Needed: the piston of a miniature air cylinder, 1,500 a year, greased once for life.
- It slides in a hard, polished 12.7 mm bore. The free faces of the two end stops are 31.4 mm apart, and the stroke must be 25.4 mm. The bore begins 2.76 mm ahead of the rear stop's free face; behind that it widens, by a cone, to 14.3 mm, and the seal must not lose the bore there.
- The stops are soft rings, 8 mm inside and 11 mm outside, with free space 2 mm deep inside the rear one. They may squeeze by 0.8 mm.
- The rod, at the front, is 6.31 mm in diameter with a 6-32 thread 6.5 mm deep in its end. A 6-32 × 1/4 in cap screw (head 5.74 mm wide, 3.5 mm high) enters from the rear.
- The seal is an O-ring of 9.25 × 1.78 mm.
- The rod has one other bearing, at the cylinder's front, so the piston must steady its rear end.
- Loads along the axis: 127 N from air at 10 bar, and 250 N at each stop, or 580 N in a mishap at full load and speed, which squeezes the stop by the whole 0.8 mm.

The gap less the stroke leaves 6.0 mm of length, and the seal, a bearing and the rod joint must share it. I turn the piston from brass C360, which slides well on the hard bore and cuts cleanly.

The groove is 2.4 mm wide with a 9.8 mm root, which squeezes the cord by 19%. Behind it is a 2.8 mm skirt, 12.6 mm across, which steadies the rod; only 0.8 mm is left in front. At the rear stop all but 0.04 mm of the skirt is out of the bore, and the narrow land in front steadies the rod alone, with the same 0.05 mm of play a side. The seal keeps the bore: with the stop squeezed by 0.8 mm, the middle of its cord is still 2.8 − 0.8 + 0.89 = 2.89 mm ahead of the stop's free face as it was, and the bore begins at 2.76 mm.

The rod sits in a socket 1.5 mm deep, cut in the same chucking as skirt and groove so that they run true to it. The screw head sinks 3 mm from the other side. That leaves a 1.5 mm web, with 250 / (π × 5.74 × 1.5) = 9 MPa of shear, or 21 MPa at 580 N, which the brass bears easily, and 4.85 mm of thread in the rod. Retaining compound in the socket and strong thread locker on the screw seal the joint against the air and keep it from working loose. The head stands 0.5 mm proud, and moves at most 1.3 mm into the stop's 2 mm of free space.

The model, in CadQuery:

```python
"""Piston. Its rear face is z = 0."""

import cadquery as cq

INCH = 25.4
SMALL_EDGE = 0.15
BORE = INCH / 2
ROD_NOMINAL = INCH / 4
GLAND_W = 2.4
PISTON_GLAND_D = 9.8
PISTON_D = BORE - 0.1
PISTON_SKIRT, PISTON_LAND = 2.8, 0.8  # behind and before the seal; the skirt is the rod's second bearing, save at the rear stop, where the land is
PISTON_L = PISTON_SKIRT + GLAND_W + PISTON_LAND
SOCKET_L = 1.5  # for the rod, which it keeps in line
PISTON_SINK_D, PISTON_SINK_DEPTH = 6.2, 3  # for the screw's head
SCREW_HOLE = 3.8


def groove(outside_d, root_d, width):
    """The room of an O-ring's groove on the outside of a round piece, from z = 0 up."""
    return cq.Workplane("XY").circle(outside_d / 2).circle(root_d / 2).extrude(width)


piston = (
    cq.Workplane("XY")
    .circle(PISTON_D / 2)
    .extrude(PISTON_L)
    .faces(">Z")
    .workplane()
    .cboreHole(SCREW_HOLE, ROD_NOMINAL, SOCKET_L)
    .faces("<Z")
    .workplane()
    .hole(PISTON_SINK_D, PISTON_SINK_DEPTH)
    .faces("<Z or >Z")
    .edges()
    .chamfer(SMALL_EDGE)
    .cut(groove(PISTON_D, PISTON_GLAND_D, GLAND_W).translate((0, 0, PISTON_SKIRT)))
)

result = piston
```
